This is the inner half of a drone's left aileron, the half that the servo drives. It fills the wing from x 1147 to 1510, measured from the centreline; the outer half is bonded to its end and turns with it.

The hinge is a 3 mm steel wire from y 95, z 411 at the inner end to y 70, z 415 at the outer. The wing is 24.6 thick at the hinge inboard and 22.1 outboard; the trailing edge lies 78 and 69 behind it. Fixed brackets, 4 wide, hold the wire at x 1175 and 1485. A ball link, 6 wide with a 3 mm bore, pushes at x 1380, 24 mm below the hinge.

Travel is ±20°. The servo gives at most 1.6 N m, so the link pushes with 67 N. From -20 to 45 °C it mustn't bind on its brackets. Sixty a year, and light.

Horn, hinge bores and a hollow body come out as one piece in printed PA12, without a tool for 60 a year. It is painted.

The nose is round about the hinge, 0.1 inside the wing's surface, so the gap stays even through ±20°. Flat flanks run to a 2 mm trailing edge. Walls are about 1 mm. Solid blocks, 18 long, stand at both brackets and at the horn, and a 6 mm channel through them lets the powder out.

Nylon shrinks by about 310 × 85 × 10⁻⁶ × 40 = 1.1 mm between the brackets from 20 to -20 °C. So the slot at x 1485 has 0.3 mm a side and locates the aileron, while the one at x 1175 has 2.

The horn is 4 thick and about 20 wide where it leaves the nose: 67 N × 13 mm / 267 mm³ = 3 MPa. The outer end is left open as a socket for the other half.

The model, in CadQuery:

```python
"""Left inner aileron."""

import math
import cadquery as cq

NOSE_INSET = 0.1
TRAILING_EDGE = 2.8
WING_ROOT, WING_DIHEDRAL, WING_LE, WING_Z = 240, 0.7, -127, 388
WING_PLAN = [(WING_ROOT, WING_LE, 385), (1875, WING_LE, 232)]  # x, leading edge y, chord: at the root, at the skin's end
WING_THICKNESS = 0.14  # of the chord
WING_HINGE = 0.74  # of the chord
CUT_OUT = 1144  # x where the control surface begins
HORN_X = 1380  # x of the linkage
KNUCKLES = (1175, 1485)
AILERON_SPLIT = 1510
HINGE_WIRE = 3
KNUCKLE = 4
KNUCKLE_PLAY = 0.3
END_GAP = 3
KNUCKLE_FLOAT, KNUCKLE_BLOCK = 2, 18  # the middle knuckle alone locates a surface; nylon moves 1.2 at the others between 20 and -20 C
HORN = 24
BALL_W = 6


def foil_depth(chord, s):
    """Depth of the section at the fraction s of the chord."""
    return 10 * WING_THICKNESS * chord * (0.2969 * math.sqrt(s) - 0.126 * s - 0.3516 * s**2 + 0.2843 * s**3 - 0.1036 * s**4) + TRAILING_EDGE * s  # NACA four-digit thickness


def panel_row(x):
    """Leading edge, chord and base line at x."""
    root, end = WING_PLAN
    share = (x - root[0]) / (end[0] - root[0])
    edge, chord = (a + (b - a) * share for a, b in zip(root[1:], end[1:]))
    return edge, chord, WING_Z + (x - WING_ROOT) * math.tan(math.radians(WING_DIHEDRAL))


def hinge_point(x):
    edge, chord, base = panel_row(x)
    return cq.Vector(x, edge + WING_HINGE * chord, base + foil_depth(chord, WING_HINGE) / 2)


def hinge_place(x):
    """A place on the hinge line: z runs outward along it, y aft, x out of the underside."""
    way = (hinge_point(x + 100) - hinge_point(x)).normalized()
    return cq.Plane(origin=hinge_point(x), xDir=cq.Vector(0, 1, 0).cross(way), normal=way)


def surface_body(inner, outer, inset=0, share=1):
    """Part of a control surface: a round nose about the hinge and two flanks to the trailing edge."""
    wires = []
    for x in (inner, outer):
        edge, chord, base = panel_row(x)
        centre = hinge_point(x)
        radius = foil_depth(chord, WING_HINGE) / 2 - NOSE_INSET - inset
        tail = cq.Vector(x, edge + chord, base + TRAILING_EDGE / 2)
        top, low = (centre + cq.Vector(0, 0, side * radius) for side in (1, -1))
        ends = [p + (tail + cq.Vector(0, 0, side * (1 - inset)) - p) * share for p, side in ((top, 1), (low, -1))]
        nose = cq.Edge.makeThreePointArc(low, centre - cq.Vector(0, radius, 0), top)
        flanks = [cq.Edge.makeLine(top, ends[0]), cq.Edge.makeLine(*ends), cq.Edge.makeLine(ends[1], low)]
        wires.append(cq.Wire.assembleEdges([nose, *flanks]))
    return cq.Workplane(obj=cq.Solid.makeLoft(wires, True))


def make_surface(inner, outer):
    """A hollow control surface with solid knuckles and its horn."""
    surface = surface_body(inner, outer)

    blocks = sorted((*KNUCKLES, HORN_X - 5))
    starts = [inner + 2] + [x + KNUCKLE_BLOCK / 2 for x in blocks]
    stops = [x - KNUCKLE_BLOCK / 2 for x in blocks] + [outer + 1]
    for start, stop in zip(starts, stops):
        surface = surface.cut(surface_body(start, stop, 1, 0.85))

    horn = (
        cq.Workplane(hinge_place(HORN_X))
        .workplane(offset=-BALL_W / 2)
        .polyline([(6, 0), (HORN - 1.5, -4.2), (HORN + 1.5, 4.2), (4, 26)])
        .close()
        .extrude(-KNUCKLE)
        .moveTo(HORN, 0)
        .circle(4.5)
        .extrude(-KNUCKLE)
        .moveTo(HORN, 0)
        .circle(1.6)
        .cutBlind(-KNUCKLE)
    )
    surface = surface.union(horn)

    for x, play in zip(KNUCKLES, (KNUCKLE_FLOAT, KNUCKLE_PLAY)):
        slot = (
            cq.Workplane(hinge_place(x))
            .center(0, 5.5 - 25)
            .box(40, 25, KNUCKLE + 2 * play, centered=(True, False, True))
        )
        surface = surface.cut(slot)

    bore = cq.Workplane(hinge_place(inner - 20))
    length = outer - inner + 50
    surface = surface.cut(bore.circle(HINGE_WIRE / 2 + 0.15).extrude(length))
    return surface.cut(bore.center(0.8, 13).circle(3).extrude(length))  # lets the powder out


result = make_surface(CUT_OUT + END_GAP, AILERON_SPLIT)
```
